Design the soft tip for the metal fingers of a small robot gripper. It has to hold a smooth 1 kg part with 20 N from each side, and users replace it when worn.

The fingertip is a flat bar 9.4 mm deep in the gripping direction and 10 mm thick, with its end corners rounded to 4.4 mm. Measured back from its end, two M2 countersunk screws enter from the gripping side at 5.6 and 14 mm. Steps in the finger begin 25 mm back.

When the gripper is shut, the bare metal faces are 7.0 mm apart, and sheet 1 mm thick must still be gripped. Screw heads must not touch the part. Dry room, now and then a little oil. With two on each gripper we need 600 a year.

Friction does the holding, so the pad is rubber. At a coefficient of 0.5, dry, two faces at 20 N hold 20 N, twice the part's weight. NBR stands the odd drop of oil, but the grip doesn't: on an oily part the coefficient can fall to about 0.2, and the pads then hold only 8 N against a weight of 9.8 N. Part and pads must therefore be wiped dry before a lift.

The outline is a U that slips over the fingertip from its end, so the rubber can't peel off at the front. Apart from the screw holes, its shape is constant through the 10 mm thickness. A water jet therefore cuts it from sheet, with no mould for 600 a year. A laser would char the gripping face, which is a cut edge, and NBR gives off toxic fumes when burnt.

The gripping side is 3.2 mm thick. Two pads then leave 0.6 mm between them when shut, so they still close on 1 mm sheet. The back is 1.4 mm and the end 1.5 mm. The face is 21.5 mm long; less groove and screw holes it has about 148 mm², so 20 N presses with 0.14 MPa.

Both screw holes are countersunk 0.5 mm deeper than the heads need, with about 1.5 mm of rubber left under each head. A V groove, 2 mm wide and 0.7 mm deep, crosses the face between them.

The model, in FreeCAD:

```python
"""Pad, where it sits on the open gripper: x runs outward from the gripper's middle plane, y forward from its back, z through the thickness. The fingertip's end is at y = 102."""

import math

import FreeCAD as App
import Part
from FreeCAD import Vector

CLEAR = {1.6: 1.8, 2: 2.2, 2.5: 2.7, 3: 3.4}
SINK = 2.24  # ISO 10642 head, in thread diameters
TIP_T = 10
TIP_X = (31, 40.4)
TIP_END = 102
PAD_X, PAD_Y, PAD_SCREWS_Y, PAD_GROOVE_Y, PAD_SINK = (27.8, 41.8), (82, 103.5), (88, 96.4), 92.2, 0.5


def outline(corners):
    """Face from corners (x, y) or (x, y, radius)."""
    spots = [Vector(c[0], c[1], 0) for c in corners]
    ends, arcs = [], []
    for k, corner in enumerate(corners):
        spot = spots[k]
        if len(corner) == 2:
            ends.append((spot, spot))
            arcs.append(None)
            continue
        radius = corner[2]
        before = (spots[k - 1] - spot).normalize()
        after = (spots[(k + 1) % len(spots)] - spot).normalize()
        half = before.getAngle(after) / 2
        start = spot + before * (radius / math.tan(half))
        end = spot + after * (radius / math.tan(half))
        middle = spot + (before + after).normalize() * (radius / math.sin(half) - radius)
        ends.append((start, end))
        arcs.append(Part.Arc(start, middle, end).toShape())
    edges = []
    for k, arc in enumerate(arcs):
        if arc:
            edges.append(arc)
        edges.append(Part.LineSegment(ends[k][1], ends[(k + 1) % len(ends)][0]).toShape())
    return Part.Face(Part.Wire(edges))


def countersunk(d, depth, head=None):
    """Cutter for a countersunk clearance hole that goes down from z = 0."""
    head = head or SINK * d
    sink = (head - CLEAR[d]) / 2
    down = Vector(0, 0, -1)
    cone = Part.makeCone(head / 2, CLEAR[d] / 2, sink, Vector(0, 0, 0), down)
    shank = Part.makeCylinder(CLEAR[d] / 2, depth - sink, Vector(0, 0, -sink), down)
    return cone.fuse(shank)


def across(x, y, side=1):
    """Frame whose z runs across the gripper."""
    return App.Placement(Vector(x, y, 0), App.Rotation(Vector(0, 1, 0), 90 * side))


def pad_outline():
    (face, back), (start, end), (inner, outer) = PAD_X, PAD_Y, TIP_X
    groove = [(face, PAD_GROOVE_Y + 1), (face + 0.7, PAD_GROOVE_Y), (face, PAD_GROOVE_Y - 1)]
    return outline([(face, start), (inner, start), (inner, TIP_END, 4.4), (outer, TIP_END, 4.4), (outer, start), (back, start), (back, end, 5.5), (face, end), *groove])


pad = pad_outline().translated(Vector(0, 0, -TIP_T / 2)).extrude(Vector(0, 0, TIP_T))
for y in PAD_SCREWS_Y:
    hole = countersunk(2, TIP_X[0] - PAD_X[0], 2 * (SINK + PAD_SINK))
    pad = pad.cut(hole.transformed(across(PAD_X[0], y, -1).toMatrix()))

result = pad
Part.show(result)
```
